- Job: keeps fingers off a 230 V terminal and the cord's cores behind it, and lets an inspector see them.
- Datum: x = 0 at the terminal's middle, y = 0 at the case's rear wall (rearward positive), z = 0 under the floor, which is 1.2 mm thick.
- Terminal: 28.6 mm wide, y = 4 to 22, top at z = 29.
- Four M3 threaded posts end at z = 30, at x = ±20, y = 15 and 45.
- A steel tab, x = ±30, closes the rear at y = 53.8. The cord's locknut stands 5 mm ahead of it, up to z = 29.2.
- The terminal's board runs from x = −28 to the right, back to y = 23, top at z = 10.
- An earth wire, 3.4 mm thick, leaves to the left at y = 9, z = 3.7.
- A screw head stands 2.4 mm off the rear wall at x = −28. Another terminal starts at x = 33.7.
- The piece must lift straight off.
- 2,000 a year.

Clear polycarbonate, grade V0, insulates and shows the terminal. A sheet 1.5 mm thick is cut with a steel-rule die and its two walls are bent down hot, so 2,000 a year need no mould.

The hood is 60 mm wide, as wide as the tab that closes its rear. Its top rests on the four posts, 1 mm above the terminal, with 3.6 mm holes for the screws. It starts 3 mm behind the case, so it lifts past the screw head with 0.6 mm to spare, and ends 1.2 mm before the tab.

The left wall passes beside the board and ends 0.5 mm above the floor, with a notch 6 mm wide for the earth wire. The right wall stands over the board, so its front part stops 0.5 mm above it; behind the board it too goes down to the floor.

The part in OpenSCAD (millimetres):

```openscad
// Terminal guard. A hood over the mains terminal and the cord's cores, from the rear wall to the gland's tab.
// Here y = 0 lies 235 mm ahead of the case's rear wall (COVER_D); x and z start at the brief's datum.

$fn = 96;
eps = 0.01;

T = 1.21;  // 18 gauge
CLEAR_3 = 3.6;  // clearance hole, coarse: it takes up the bends' scatter
TRAY_D = 290;
COVER_D = 235;
POWER_T = 2;
PLANE_Z = 8;
DECK_Y = 258;
PLANE_TOP = PLANE_Z + POWER_T;
MAINS_X = 92;
GUARD_POSTS = [for (x = [-20, 20]) [MAINS_X + x, 250]];
GUARD_H = 20;
GUARD_W = 60;
GUARD_T = 1.5;
DECK_POSTS = [for (p = GUARD_POSTS) [p[0], TRAY_D - 10]];
GUARD_TOP = PLANE_TOP + GUARD_H + GUARD_T;
WIRE_NOTCH = [241, 247];

half = GUARD_W / 2;
ys = [COVER_D + 3, TRAY_D - T - 1.2];  // it lifts off past the rear screw's head
foot = T + 0.5;

module block(xs, ys, zs) {
    translate([xs[0], ys[0], zs[0]])
        cube([xs[1] - xs[0], ys[1] - ys[0], zs[1] - zs[0]]);
}

// Rectangle from bottom to top, centred on x = 0, with its upper corners rounded
module arch(width, bottom, top, r) {
    hull() {
        translate([-width / 2, bottom])
            square([width, top - r - bottom]);
        for (side = [-1, 1])
            translate([side * (width / 2 - r), top - r])
                circle(r);
    }
}

// The hood is a channel, bent with an inner radius of one thickness
module channel() {
    translate([0, ys[1], 0])
        rotate([90, 0, 0])
            linear_extrude(ys[1] - ys[0])
                difference() {
                    arch(GUARD_W, foot, GUARD_TOP, 2 * GUARD_T);
                    arch(GUARD_W - 2 * GUARD_T, foot - eps, GUARD_TOP - GUARD_T, GUARD_T);
                }
}

module guard() {
    difference() {
        channel();
        block([0, half + eps], [ys[0] - eps, DECK_Y + 0.5], [0, PLANE_TOP + 0.5]);  // steps over the backplane
        block([-half - eps, 0], WIRE_NOTCH, [0, 6]);  // for the earth wire
        for (p = concat(GUARD_POSTS, DECK_POSTS))
            translate([p[0] - MAINS_X, p[1], GUARD_TOP - GUARD_T - eps])
                cylinder(d = CLEAR_3, h = GUARD_T + 2 * eps);
    }
}

guard();
```
